A 28 mm ball shot into the goal of a small foosball table must stay there until two fingers lift it out. This part catches it inside the goal box.

Datum: the back of the goal wall and the top of the box's floor.

- The room is 37 mm deep and 76 mm high. Its far upper corner is cut off at 45 degrees from a height of 55.5 mm.
- The ball enters through a mouth 80 mm wide. The field's edge is 20.4 mm up.
- The 6 mm end board has an opening 120 mm wide, with its sill 38 mm up. The opening's upper inner edge is 22.5 mm from the goal wall and 70 mm up.
- The floor has a trench, 130.5 mm wide and 2 mm deep, to locate the part.
- The box is glued shut round it.
- Hard, flat shots are usual. Two per table, 40,000 a year.

A rolling ball arrives with its middle 34.4 mm up. I set a lip across the back whose edge is 40 mm up, so it meets the ball about 5 mm above the middle and turns it down. The lip leans 3 mm inward from the back wall and rests on the opening's sill, which backs it.

The pocket's floor is 6 mm up in the middle, 14.4 mm below the field's edge. A resting ball's top is then about 6 mm below the lip's edge. The floor rises 6 mm to each side, so the ball rolls to the centre. Between the lip and the opening's upper edge 30.9 mm remains, enough to lift it out.

Soft TPE takes speed out of the ball. Walls of 1.5 mm and an open front let one mould core form the rooms above and below the floor. The part is 130 mm wide and drops into its trench with 0.5 mm of play. How well it holds hard shots must be tested.

The part in FreeCAD (millimetres):

```python
"""Pocket liner. A soft black scoop behind the goal mouth, seated in the goal floor and shut in by the boards of the goal box.
Its lip meets a shot above the ball's middle and turns it down; its floor rolls the ball under the opening.
The origin is on top of the box's floor, in the middle of the room: 18.5 mm from the back of the goal wall. X points away from the field, Z up."""

import FreeCAD as App
import Part
from FreeCAD import Vector
from math import hypot, radians, sqrt, tan

PLAY = 0.3
HEIGHT = 612
DEPTH = 90
BOARD = 6
UNDERSIDE = HEIGHT - DEPTH
GOAL_L = 49
GOAL_Z = UNDERSIDE + 1
GOAL_H = 88
BEVEL = 24
GOAL_ROOM = GOAL_L - 2 * BOARD
OPENING_W = 120
OPENING_R = 10
OPENING_DOWN = 20
LINER_W, LINER_WALL, LINER_DRAFT, LINER_PLAY, LINER_SEAT = 130, 1.5, 0.6, 0.5, 2
POCKET_Z, POCKET_SAG = 535, 6  # the liner's floor falls to its middle
LIP_H, LIP_LAP, LIP_OVERHANG, LIP_SLOPE_H = 3, 3, 3, 8  # the lip lies on the opening's sill and leans into the pocket
ROOM_Z = GOAL_Z + BOARD
ROOM_H = GOAL_H - 2 * BOARD
ROOM_BEVEL = BEVEL - BOARD * (2 - sqrt(2))
BLOCK_OUTLINE = [(-GOAL_ROOM / 2, 0), (GOAL_ROOM / 2, 0), (GOAL_ROOM / 2, ROOM_H - ROOM_BEVEL), (GOAL_ROOM / 2 - ROOM_BEVEL, ROOM_H), (-GOAL_ROOM / 2, ROOM_H)]


def cross_section(x, outline):
    """A closed wire across the X axis, from (y, z) points."""
    points = [Vector(x, y, z) for y, z in outline]
    return Part.makePolygon(points + points[:1])


def prism(outline, half):
    """A solid from (x, z) points, reaching half its width to each side of the middle."""
    points = [Vector(x, -half, z) for x, z in outline]
    return Part.Face(Part.makePolygon(points + points[:1])).extrude(Vector(0, 2 * half, 0))


def rectangle(w, h, z):
    """A rectangle's (y, z) points, centred at height z."""
    return [(-w / 2, z - h / 2), (w / 2, z - h / 2), (w / 2, z + h / 2), (-w / 2, z + h / 2)]


def room_outline(floor, end, inset):
    """A room's outline, drawn in by the inset on every side."""
    half = LINER_W / 2 - LINER_WALL
    slope = POCKET_SAG / half
    side = 1 if end > floor else -1
    w = half - inset
    middle = floor + side * inset * hypot(1, slope)
    end -= side * inset
    return [(-w, middle + slope * w), (0, middle), (w, middle + slope * w), (w, end), (-w, end)]


def liner_rooms():
    """The rooms over and under the liner's floor, open toward the goal mouth."""
    z = POCKET_Z - ROOM_Z
    length = GOAL_ROOM - LINER_PLAY - LINER_WALL
    inset = length * tan(radians(LINER_DRAFT))
    start = (LINER_PLAY - GOAL_ROOM) / 2
    rooms = []
    for floor, end in ((z, ROOM_H + BOARD), (z - LINER_WALL, -BOARD)):
        rooms.append(Part.makeLoft([
            cross_section(start, room_outline(floor, end, 0)),
            cross_section(start + length, room_outline(floor, end, inset)),
        ], True, True))
    return rooms


back, sill = (GOAL_ROOM - LINER_PLAY) / 2, GOAL_H - BEVEL - OPENING_DOWN - BOARD
inner, top, root = back - LINER_WALL, sill + LIP_H, sill + LIP_H - 1 - LIP_SLOPE_H
liner_h = ROOM_H + LINER_SEAT - LINER_PLAY
draft = 2 * back * tan(radians(LINER_DRAFT))

block = prism([(x, z - LINER_PLAY if z else -BOARD) for x, z in BLOCK_OUTLINE], LINER_W)
opening = Part.makeBox(
    2 * BOARD, OPENING_W + 2, ROOM_H,
    Vector(back - BOARD, -(OPENING_W + 2) / 2, sill + PLAY),
)
lip = prism([
    (inner, root), (back, root), (back, sill + PLAY), (back + LIP_LAP, sill + PLAY + 0.1), (back + LIP_LAP, top - PLAY),
    (inner, top), (inner - LIP_OVERHANG, top - PLAY), (inner - LIP_OVERHANG, root + LIP_SLOPE_H),
], OPENING_W / 2 - OPENING_R)

middle_z = liner_h / 2 - LINER_SEAT
liner = Part.makeLoft([
    cross_section(-back, rectangle(LINER_W, liner_h, middle_z)),
    cross_section(back, rectangle(LINER_W - 2 * draft, liner_h - 2 * draft, middle_z)),
], True, True)
liner = liner.common(block)
for room in liner_rooms():
    liner = liner.cut(room)
liner = liner.cut(opening).fuse(lip).removeSplitter()

result = liner
Part.show(result)
```
